Behind each lever of a positioning stage stands a coil spring of 7 mm outside and 5 mm inside diameter, and this part closes its hole in the back wall and holds it compressed. The spring's far end rests 12 mm below the wall's outer face, and it must be held at 9 mm long, where it pushes with about 40 N. The hole is threaded M9 × 0.75 to a depth of 4 mm. Nothing may stand out of the wall, the spring has to stay central, and the fitter must be able to remove the part again for service. 1,200 are used a year.

The plug's length sets the spring's load. The spring should be 9 mm long in a depth of 12 mm, so the plug is 3 mm long and is simply screwed in until it is flush, with no force to measure.

A spigot of 4.8 mm diameter and 1 mm length enters the 5 mm coil and keeps it central.

A head would stand out of the wall, so the outer face has two holes instead, 1.5 mm in diameter and 5 mm apart, for a pin spanner. Both ends of the thread are chamfered 0.5 mm. That leaves about 2 mm of full thread, ample for 40 N.

It is turned from brass C360 and nickel-plated. Threadlocker holds it and can be undone.

CAD program (OpenSCAD, mm):

```openscad
// Spring plug. The spring bears on it at z = 0; its outer face, flush with the wall, is at z = PLUG_L.
// SIDE is the stage's width, and SPRING_Y the distance from the stage's middle to the spring's far end.

$fn = 96;

SIDE = 50;
MOUTH = 0.2;
SPRING_L = 9;
SPRING_Y = 13;
PLUG_THREAD = 9;
PLUG_PITCH = 0.75;
// the spring's spigot; holes for a pin spanner
SPIGOT_D = 4.8;
SPIGOT_L = 1;
KEY_PITCH = 5;
KEY_D = 1.5;
SPRING_END = SPRING_Y + SPRING_L;
PLUG_L = SIDE / 2 - SPRING_END;
PLUG_LEAD = 2 * PLUG_PITCH / 3;
eps = 0.01;

module body() {
    rotate_extrude()
        polygon([
            [0, -SPIGOT_L],
            [SPIGOT_D / 2 - MOUTH, -SPIGOT_L],
            [SPIGOT_D / 2, -SPIGOT_L + MOUTH],
            [SPIGOT_D / 2, 0],
            [PLUG_THREAD / 2 - PLUG_LEAD, 0],
            [PLUG_THREAD / 2, PLUG_LEAD],
            [PLUG_THREAD / 2, PLUG_L - PLUG_LEAD],
            [PLUG_THREAD / 2 - PLUG_LEAD, PLUG_L],
            [0, PLUG_L]
        ]);
}

difference() {
    body();
    for (x = [-KEY_PITCH / 2, KEY_PITCH / 2])
        translate([x, 0, PLUG_L - KEY_D])
            cylinder(d = KEY_D, h = KEY_D + eps);
}
```
